Each cleaning roller of a window robot plugs into its drive at one end. This part bears the other end, and has to let go when the user pulls the roller toward the glass side for washing. No tools, and hundreds of times.

Measure from the fixing screw's axis, on the chassis' seat; down is toward the glass, inward toward the roller. The roller's axis lies 7 mm below the seat. Its nylon stub is 4 mm across and reaches from 8 to 3.5 mm inward of the screw; a thicker neck follows at 8 mm. The screw is 2.2 mm and comes from below. Two ribs of the chassis, 10.4 mm apart, stand beside the seat. The glass is 17.5 mm below it.

The roller turns at 200 rpm, wet, and pushes up with less than 5 N. 60,000 a year.

A bearing that opens by hand can be a pair of springy jaws. Acetal suits both jobs: it slides on wet nylon without grease and bends back for many cycles.

The jaws stand down from a 10 mm wide plate that fits between the ribs, so one screw is enough. They hold a 4.2 mm bore with a 3.5 mm mouth below. To pass the 4 mm stub, each jaw gives 0.25 mm. With 1.4 mm thickness and 6 mm of free length the strain is 1.5 x 1.4 x 0.25 / 6² = 1.5 percent, fine for acetal. A flared lead-in guides the stub back.

The roller's push goes upward, so it must not load the jaws. A separate saddle between them carries it, parted from each jaw by a 0.9 mm slit, which also gives the jaws their length.

The jaws end 0.2 mm from the roller's neck. A slide forms the space between them.

The model, in CadQuery:

```python
"""Roller block.

z is the height above the glass, so the chassis' seat lies at z = 17.5. The screw's axis is x = y = 0, and y runs inward, toward the roller.
"""

import math
import cadquery as cq

FINE_DRAFT = 0.6  # ribs and bosses
GAP = 0.2
LEAD = 0.4
SMALL_CLEAR = 2.5
ROLLER_Z = 10.5
ROLLER_L = 160
STUB_D = 4
IDLE_NECK = 5
BLOCK_Z, BLOCK_W, BLOCK_T, BLOCK_SCREW_Y = 17.5, 10, 2.2, 93  # bearing block at the idle end
JAW_T, JAW_W, JAW_MOUTH = 1.4, 3.8, 3.5  # its jaws let the roller snap out by hand for washing

BLOCK_FACE = BLOCK_SCREW_Y - ROLLER_L / 2 - IDLE_NECK - GAP  # from the screw to the face beside the roller's neck
JAW_TIP_Z = ROLLER_Z - 3


def block_bore():
    """The room between the jaws: a saddle that bears the roller, a slit each side of it, and a mouth with a lead-in."""
    inside, root, r = STUB_D + GAP, BLOCK_Z - BLOCK_T, (STUB_D + GAP) / 2
    catch = ROLLER_Z - math.sqrt(r * r - JAW_MOUTH ** 2 / 4)
    profile = (
        cq.Sketch()
        .push([(0, ROLLER_Z)])
        .circle(r)
        .reset()
        .push([(side * (r - 0.45), (root + ROLLER_Z) / 2) for side in (-1, 1)])
        .rect(0.9, root - ROLLER_Z)
        .reset()
        .polygon([
            (JAW_MOUTH / 2, catch),
            (-JAW_MOUTH / 2, catch),
            (-inside / 2 - LEAD, JAW_TIP_Z),
            (inside / 2 + LEAD, JAW_TIP_Z),
            (JAW_MOUTH / 2, catch),
        ])
        .clean()
    )
    return cq.Workplane("XZ", origin=(0, BLOCK_FACE + 0.1, 0)).placeSketch(profile).extrude(JAW_W + GAP)


plate = (
    cq.Workplane("XY", origin=(0, (BLOCK_FACE - 3.4) / 2, BLOCK_Z - BLOCK_T))
    .rect(BLOCK_W, BLOCK_FACE + 3.4)
    .extrude(BLOCK_T)
    .edges("|Z")
    .fillet(1)
    .faces(">Z")
    .workplane(origin=(0, 0, BLOCK_Z))
    .hole(SMALL_CLEAR)
)

jaws = (
    cq.Workplane(cq.Plane(origin=(0, BLOCK_FACE - JAW_W / 2, BLOCK_Z - BLOCK_T), xDir=(1, 0, 0), normal=(0, 0, -1)))
    .rect(STUB_D + GAP + 2 * JAW_T, JAW_W)
    .extrude(BLOCK_Z - BLOCK_T - JAW_TIP_Z, taper=FINE_DRAFT)
)

result = plate.union(jaws).cut(block_bore())
```
